The carriage of a wafer lift slides on two 8 mm rods, 25 mm before and behind the screw's axis, through four ball bushes, 15 x 24, 392 N static. Heights count from its underside.

- Below: a 20 mm nut, three M3 on a 28 circle, one leftmost; its 19.6 mm spring needs a roof at 40. The 10 mm screw reaches 72.5.
- Top, at 109: a post with 28 mm foot, 16 mm pilot 6 long, M12 stud ending 27.5 deep.
- Front face, 49 from the axis: flag arm, M3 at x -12 and 13, heights 12.5 and 50.6.
- Right face, 18.5 from the axis: vane, M3 at heights 45 and 55, 1 mm before the axis.
- Rear rod: a 14 mm buffer presses at height 3.8 with 750 N; a stop tube's 15 mm spigot enters the top 8 deep.

A hand may push 100 N sideways, 308 mm up. Yearly: 200.

One block has to hold bushes, nut and post in line. Milled 6061-T6 keeps it light, and 200 a year don't pay for a casting.

Both bush bores and the post's pilot are cut from the top in one set-up. For that, each bore runs straight down to a floor that seats the lower bush. The upper front bush stands on a circlip in a groove at height 83; the upper rear one stands on a loose spacer. Cone-point screws from the right hold the bushes by their own grooves, without squeezing them.

The rear bushes end up 69.5 mm apart. Half the hand's push, 50 N x 289 / 69.5, puts 208 N on one, about half its static rating.

The buffer enters an 18 mm pocket, with room to bulge. Its floor is 3 mm thick: 750 N / (π x 15 x 3) = 5.3 MPa. The nut's pocket is 21 mm wide and 40 deep, and a 12 mm bore above it clears the screw. An 18.5 mm gap opens the front between the bushes.

CAD program (FreeCAD, mm):

```python
"""Carriage."""

import math
import FreeCAD as App
import Part
from FreeCAD import Vector

UP = Vector(0, 0, 1)
DOWN = Vector(0, 0, -1)
RIGHT = Vector(1, 0, 0)
FRONT = Vector(0, -1, 0)
PLATE_T = 12.7
LEAD_IN = 0.4
CUTTER_R = 3.2
BULKHEAD_Z = 101.6
BULKHEAD_TOP = BULKHEAD_Z + PLATE_T
M3_THREAD = 7
LIFT_Y = -43
FOOTROOM = 25.5
BUFFER_GIVE = 3
TRAVEL_DOWN = FOOTROOM - BUFFER_GIVE
ROD_OFFSET = 25
BUFFER_L = 12
STOP_SPIGOT_L = 8
CARRIAGE_Z, CARRIAGE_W, CARRIAGE_H = 145, 37, 109
CARRIAGE_FRONT, CARRIAGE_UPPER_FRONT, CARRIAGE_BACK = -49, -38, 37
GAP_FROM, GAP_TO, GAP_FLOOR = 63, 81.5, -13
BUFFER_POCKET_D, BUFFER_POCKET = 18, BULKHEAD_TOP + BUFFER_L + TRAVEL_DOWN - CARRIAGE_Z  # with room for the lower buffer to bulge
BUSH_D, BUSH_L, ROD_CLEARANCE_D = 15, 24, 10
BUSH_GROOVE_AT = 3.8
BUSH_FLOOR = 3
CIRCLIP_T = 1
CIRCLIP_GROOVE_D, CIRCLIP_GROOVE_W, CIRCLIP_Z = 15.7, 1.1, GAP_TO + 1.5  # the groove of DIN 472
BUSH_SPACER_L = 45.5
BUSH_SPACER_Z = BUFFER_POCKET + BUSH_FLOOR + BUSH_L
LOWER_BUSHES = ((-ROD_OFFSET, BUSH_FLOOR), (ROD_OFFSET, BUSH_SPACER_Z - BUSH_L))  # y, lower end
UPPER_BUSHES = ((-ROD_OFFSET, CIRCLIP_Z + CIRCLIP_T), (ROD_OFFSET, BUSH_SPACER_Z + BUSH_SPACER_L))
BUSHES = LOWER_BUSHES + UPPER_BUSHES  # 100 N sideways, 308 above the underside, puts at most 210 N on one
REAM_STOCK, REAM_SHORT = 0.3, 0.6  # the reamer stops above the floor, within the bush's chamfer
POST_PILOT_D = 16
POST_PILOT = 6
POST_SOCKET = 7
POST_STUD_D = 12
POST_STUD_L = 21.5
POST_THREAD = POST_PILOT + POST_STUD_L + 3
SCREW_D = 10
SCREW_TOP = 192
NUT_CIRCLE = 28
NUT_D = 20
NUT_BODY_H = 16
DOG_H = 4
DOG_PLAY = 1
NUT_H = NUT_BODY_H + DOG_H
SPRING_L = 15
TAKE_UP_COLLAR = 4
TAKE_UP_Z = CARRIAGE_Z + NUT_H + DOG_PLAY
SPRING_Z = TAKE_UP_Z + TAKE_UP_COLLAR
NUT_ROOM_D, NUT_ROOM_H = NUT_D + 1, SPRING_Z + SPRING_L - CARRIAGE_Z
SCREW_ROOM_D, SCREW_ROOM_H = SCREW_D + 2, math.ceil(SCREW_TOP - CARRIAGE_Z + FOOTROOM + 1)
ARM_HOLES = [(x, z) for x in (-12, 13) for z in (12.5, 50.6)]
VANE_Y = -32.5
VANE_Z = 195
VANE_HOLES = ((-11.5, -5), (-11.5, 5))  # y from the blade, z from its middle
PITCH = {3: 0.5, 4: 0.7, 12: 1.75}


def seats(points, outward):
    """Places on a face, each with the face's outward normal."""
    return [(Vector(*point), outward) for point in points]


def level(pattern, z, outward=UP):
    """A pattern of (x, y) on a level face."""
    return seats([(u, v, z) for u, v in pattern], outward)


def ring_of(circle, count, start):
    return [(circle / 2 * math.cos(a), circle / 2 * math.sin(a)) for a in (math.radians(start + k * 360 / count) for k in range(count))]


def bore(shape, places, d, depth):
    """Through or flat-bottomed holes; a through thread is one at its major diameter."""
    return shape.cut([Part.makeCylinder(d / 2, depth, point, outward * -1) for point, outward in places])


def drill(shape, places, d, depth):
    """Blind holes that end in a 118 degree point."""
    shape = bore(shape, places, d, depth)
    tip = d / 2 / math.tan(math.radians(59))
    return shape.cut([Part.makeCone(d / 2, 0, tip, point - outward * depth, outward * -1) for point, outward in places])


def tap(shape, places, d, depth):
    """Blind threads, drilled three pitches deeper."""
    shape = bore(shape, places, d, depth)
    return drill(shape, places, d - PITCH[d], depth + 3 * PITCH[d])


def lead_in(shape, places, d, size=LEAD_IN):
    return shape.cut([Part.makeCone(d / 2 + size, d / 2, size, point, outward * -1) for point, outward in places])


CENTRE = [(0, 0)]
NUT_HOLES = ring_of(NUT_CIRCLE, 3, 60)
BUSH_SCREWS = [(y, z + BUSH_L - BUSH_GROOVE_AT) for y, z in BUSHES] + [(ROD_OFFSET, CARRIAGE_H - STOP_SPIGOT_L / 2)]  # the last holds the stop tube
VANE_SCREWS = [(VANE_Y - LIFT_Y + y, VANE_Z - CARRIAGE_Z + z) for y, z in VANE_HOLES]

outline = [(CARRIAGE_FRONT, 0), (CARRIAGE_BACK, 0), (CARRIAGE_BACK, CARRIAGE_H), (CARRIAGE_UPPER_FRONT, CARRIAGE_H),
           (CARRIAGE_UPPER_FRONT, GAP_TO), (GAP_FLOOR, GAP_TO), (GAP_FLOOR, GAP_FROM), (CARRIAGE_FRONT, GAP_FROM)]
points = [Vector(-CARRIAGE_W / 2, y, z) for y, z in outline]
carriage = Part.Face(Part.makePolygon(points + points[:1])).extrude(Vector(CARRIAGE_W, 0, 0))
gap_corners = [e for e in carriage.Edges
               if abs(e.CenterOfMass.y - GAP_FLOOR) < 0.01 and abs(e.CenterOfMass.x) < 0.01]
carriage = carriage.makeFillet(2 * CUTTER_R, gap_corners)

for y, z in LOWER_BUSHES:
    top = level([(0, y)], CARRIAGE_H)
    carriage = bore(carriage, top, ROD_CLEARANCE_D, CARRIAGE_H)
    carriage = bore(carriage, top, BUSH_D - REAM_STOCK, CARRIAGE_H - z)
    carriage = bore(carriage, top, BUSH_D, CARRIAGE_H - z - REAM_SHORT)  # H7
    carriage = lead_in(carriage, top, BUSH_D)
carriage = bore(carriage, level([(0, -ROD_OFFSET)], CIRCLIP_Z, DOWN), CIRCLIP_GROOVE_D, CIRCLIP_GROOVE_W)
carriage = bore(carriage, level([(0, ROD_OFFSET)], 0, DOWN), BUFFER_POCKET_D, BUFFER_POCKET)
carriage = bore(carriage, seats([(CARRIAGE_W / 2, y, z) for y, z in BUSH_SCREWS], RIGHT), 4, CARRIAGE_W / 2)
carriage = bore(carriage, level(CENTRE, 0, DOWN), NUT_ROOM_D, NUT_ROOM_H)  # the nut's spring bears on its roof
carriage = drill(carriage, level(CENTRE, 0, DOWN), SCREW_ROOM_D, SCREW_ROOM_H)
carriage = tap(carriage, level(NUT_HOLES, 0, DOWN), 3, M3_THREAD)
carriage = tap(carriage, level(CENTRE, CARRIAGE_H), POST_STUD_D, POST_THREAD)
carriage = bore(carriage, level(CENTRE, CARRIAGE_H), POST_PILOT_D, POST_SOCKET)  # H7
carriage = lead_in(carriage, level(CENTRE, CARRIAGE_H), POST_PILOT_D)
carriage = tap(carriage, seats([(x, CARRIAGE_FRONT, z) for x, z in ARM_HOLES], FRONT), 3, M3_THREAD)
carriage = tap(carriage, seats([(CARRIAGE_W / 2, y, z) for y, z in VANE_SCREWS], RIGHT), 3, M3_THREAD)

result = carriage.removeSplitter()
Part.show(result)
```
